This piece hangs the steered drive wheel under a pallet truck's welded deck and fixes its gear centres. One per truck, 200 a year.

Datum: steering axis and deck underside; angles anticlockwise, seen from above, from the right hand of someone who faces the forks, so the front is at 270° and the back at 90°.
- Deck: 13.5 holes on a 270 circle at -70, -10, 70, 110, 190 and 250°; 10.2 holes at 0 and 180°. It isn't flat after welding. It is open over the gearmotor (88 square) and the encoder (68 square), each square to its line from the axis, and has 16 mm holes for the heads of the ring's screws and a 22 mm hole over the switch.
- Slewing ring: 210 outside, top 12 below the deck, six M8 on 187 from 0°. Cables need 70 on the axis.
- Gearmotor, from above: 143 out at 30°, pilot 50, M6 on 68 square.
- Encoder, from above: 144 out at 150°, pilot 50, M4 on 52 square.
- Toothed rim: top 18 below the deck. An 8 mm pin at radius 113.5, at the front when straight, stands 6 above it and must stop at 96° each way. An M8 switch faces the rim at the back.

Loads: 7.2 kN upward, 1.6 kN m tilting, 5.2 kN at the gear teeth.

Gear centres can't be trusted to a welded deck, so this plate is never welded. It is 15 mm S355, laser cut to a 300 disc with two lobes for gearmotor and encoder, then drilled. The ring's recess, both 50.02 pilots and the stop slot are milled in one set-up, so the 143 and 144 centres depend on the machine alone. Three 6.6 holes hold it down for that.

Its top lies 1 mm below the deck. A shim picked for each of the six M12 screws fills that gap, so an uneven deck doesn't bend the plate. Two 10 mm dowels locate it.

The underside is then 16 below the deck, which leaves 2 mm over the rim and lets the ring sit 4 mm deep in a 210.06 recess. That recess takes side load off the M8 screws.

The pin runs in a slot 10 wide and 5 deep, whose ends stop it at 96°. The slot leaves about 3.5 mm of wall beside the recess.

The model, in CadQuery:

```python
"""Steering plate. Never welded. The ring's recess and both pilots are cut in one set-up, which fixes the gears' centres; a shim is picked for each screw, so that the deck doesn't bend it.
z runs up from the plate's underside, which lies 16 below the deck's; the steering axis stands at x = 0, y = 190, and y runs toward the forks."""

import math
import cadquery as cq

DECK_Z = 425
STEER_Y = 190
STEERING = (2, 20, 123)
ENCODER_TEETH = 21
CASE_TOP = 371
TABLE_T = 14
RING_D, RING_H, RING_PCD, PILOT_D = 210, 28, (112, 187), 50  # the slewing ring; the pilots of steering motor and encoder
PLATE_D, PLATE_T, PLATE_PCD, PLATE_SHIM = 300, 15, 270, 1  # the steering plate, which is screwed under the deck
PINION_WAY, ENCODER_WAY, MOTOR_FLANGE, ENCODER_FLANGE = 30, 150, (84, 68, 10), (64, 52, 4)  # flanges: square, pitch of the screws, thickness
STEER_STOP, DOG_R, DOG, DOG_SLOT = 96, 113.5, (8, 20), (10, 5)  # the dog, a dowel in the rim, runs in a slot under the plate
TABLE_TOP, PLATE_TOP = CASE_TOP + TABLE_T, DECK_Z - PLATE_SHIM
RING_TOP, PLATE_Z = TABLE_TOP + RING_H, PLATE_TOP - PLATE_T
RING_SEAT = RING_TOP - PLATE_Z
UP = (0, 0, 1)
TIGHT = 0.02
CLEAR = {3: 3.4, 4: 4.5, 5: 5.5, 6: 6.6, 8: 9, 10: 11, 12: 13.5, 16: 17.5}


def polar(r, angle, centre=(0, 0)):
    return centre[0] + r * math.cos(math.radians(angle)), centre[1] + r * math.sin(math.radians(angle))


def ring_of(count, d, first=0, centre=(0, 0)):
    return [polar(d / 2, first + k * 360 / count, centre) for k in range(count)]


def both(points):
    """Points and their mirror images about x = 0."""
    return [*points, *[(-x, y) for x, y in reversed(points) if x]]


AXIS = (0, STEER_Y)
PINION = polar(STEERING[0] * (STEERING[1] + STEERING[2]) / 2, PINION_WAY, AXIS)
ENCODER = polar(STEERING[0] * (ENCODER_TEETH + STEERING[2]) / 2, ENCODER_WAY, AXIS)
TOP = cq.Workplane("XY", origin=(0, 0, PLATE_T))
MOTOR_SEAT, ENCODER_SEAT = (
    cq.Workplane(cq.Plane((*centre, PLATE_T), (*polar(1, way), 0), UP))
    for centre, way in ((PINION, PINION_WAY), (ENCODER, ENCODER_WAY))
)
PLATE_SCREWS = both([polar(PLATE_PCD / 2, way, AXIS) for way in (-70, -10, 70)])
PLATE_DOWELS = both([(PLATE_PCD / 2, STEER_Y)])
RING_SCREWS, ZERO_SWITCH = ring_of(6, RING_PCD[1], 0, AXIS), (0, STEER_Y + DOG_R)
WAYS = {"deck": 30, "steering": 70, "table": 60, "heel": 14, "bridge": 44, "screen": 25, "grip": 10}  # holes for cables, each with a grommet
RING_BORE, PILOT_BORE, PLATE_HOLDS = RING_D + 0.06, PILOT_D + 0.02, ring_of(3, PLATE_PCD, 90, AXIS)  # three holes hold the plate on the mill
DOG_SWEEP = STEER_STOP - math.degrees((DOG_SLOT[0] - DOG[0]) / 2 / DOG_R)  # from the front to the centre of each end of the slot


def steering_blank():
    blank = cq.Workplane("XY").pushPoints([AXIS]).circle(PLATE_D / 2).extrude(PLATE_T)
    for seat in (MOTOR_SEAT, ENCODER_SEAT):
        pad = seat.rect(MOTOR_FLANGE[0], MOTOR_FLANGE[0] + 12).extrude(-PLATE_T).edges("|Z").fillet(10)
        blank = blank.union(pad)
    return (
        blank.copyWorkplane(TOP)
        .pushPoints([AXIS]).hole(WAYS["steering"])
        .pushPoints(RING_SCREWS).hole(CLEAR[8])
        .pushPoints(PLATE_SCREWS).hole(12)
        .pushPoints(PLATE_DOWELS).hole(10 - TIGHT)
        .pushPoints(PLATE_HOLDS).hole(CLEAR[6])
        .pushPoints([ZERO_SWITCH]).hole(8)
        .copyWorkplane(MOTOR_SEAT)
        .rarray(MOTOR_FLANGE[1], MOTOR_FLANGE[1], 2, 2).hole(6)
        .copyWorkplane(ENCODER_SEAT)
        .rarray(ENCODER_FLANGE[1], ENCODER_FLANGE[1], 2, 2).hole(4)
    )


def dog_slot():
    r = DOG_SLOT[0] / 2
    first, last = -90 - DOG_SWEEP, -90 + DOG_SWEEP
    return (
        cq.Workplane("XY")
        .moveTo(*polar(DOG_R + r, first, AXIS))
        .threePointArc(polar(DOG_R + r, -90, AXIS), polar(DOG_R + r, last, AXIS))
        .threePointArc(polar(r, last + 90, polar(DOG_R, last, AXIS)), polar(DOG_R - r, last, AXIS))
        .threePointArc(polar(DOG_R - r, -90, AXIS), polar(DOG_R - r, first, AXIS))
        .threePointArc(polar(r, first - 90, polar(DOG_R, first, AXIS)), polar(DOG_R + r, first, AXIS))
        .close()
        .extrude(DOG_SLOT[1])
    )


recess = cq.Workplane("XY").pushPoints([AXIS]).circle(RING_BORE / 2).extrude(RING_SEAT)

result = (
    steering_blank()
    .cut(recess)
    .faces("<Z").edges("%CIRCLE")
    .filter(lambda e: abs(e.radius() - RING_BORE / 2) < 0.01)
    .chamfer(0.5)
    .copyWorkplane(TOP)
    .pushPoints([PINION, ENCODER]).hole(PILOT_BORE)
    .cut(dog_slot())
)
```
